A sliding aluminium plate on the side of a robot needs posts to guide it and hold it down. Four posts share the work on each side of the machine. Design the post.

It slips over an M8 stud that stands out from the steel wall, and a nut clamps it there. From the wall outward come a 2 mm plastic pad and then the plate, 18 mm thick and hard anodised. The plate has 14.2 mm slots and must stay free to slide when the nut is tight.

When the track pulls hardest, the plate tries to tip and lifts against a post with about 1,400 N. It moves a few millimetres with every bump, in mud and without regular grease. Yearly need: 800.

The nut must clamp the post and never the plate. The barrel is therefore 20.2 mm long, which is pad and plate together plus 0.2 mm, and that 0.2 mm is what keeps the plate sliding.

Phosphor bronze runs against a hard anodised slot with little grease and doesn't rust. A steel post would corrode and score the slot.

The barrel is 14 mm across, 0.2 mm less than the slot, with an 8.4 mm bore for the stud. The 24 mm flange overlaps the slot by about 5 mm on each side. Less the flange's 0.3 mm broken edge, that gives some 120 mm² of contact, so 1,400 N presses with about 12 MPa. The flange is 4 mm thick.

It is a plain turned part: one chucking from bar, then parted off and faced. A 0.5 mm lead on the barrel finds the slot during assembly.

CAD program (CadQuery, mm):

```python
"""Guide bush. A nut clamps it to the wall, and its flange leaves the carrier free to slide."""

import cadquery as cq

CARRIER_T = 18
GUIDE_D, GUIDE_FLANGE, GUIDE_BORE, GUIDE_PLAY = 14, (24, 4), 8.4, 0.2  # bushes on which the carrier slides
SLIDE_PAD = (214, 120, 2)
LEAD, EDGE = 0.5, 0.3  # lead-in chamfer, broken edge

GUIDE_L = SLIDE_PAD[2] + CARRIER_T + GUIDE_PLAY


def top_hat_outline(flange, barrel_d, length):
    """A flanged sleeve, from the end of its barrel to the flange, which lies on z = 0."""
    r, barrel = flange[0] / 2, barrel_d / 2
    return [(barrel - LEAD, length), (barrel, length - LEAD), (barrel, flange[1]), (r - EDGE, flange[1]), (r, flange[1] - EDGE)]


def top_hat(flange, barrel_d, length, bore):
    outline = top_hat_outline(flange, barrel_d, length)
    return (
        cq.Workplane("XZ")
        .polyline([(bore / 2, length), *outline, (flange[0] / 2, 0), (bore / 2, 0)])
        .close()
        .revolve(360, (0, 0), (0, 1))
    )


GUIDE_BUSH = (GUIDE_FLANGE, GUIDE_D, GUIDE_L + GUIDE_FLANGE[1], GUIDE_BORE)

result = top_hat(*GUIDE_BUSH)
```
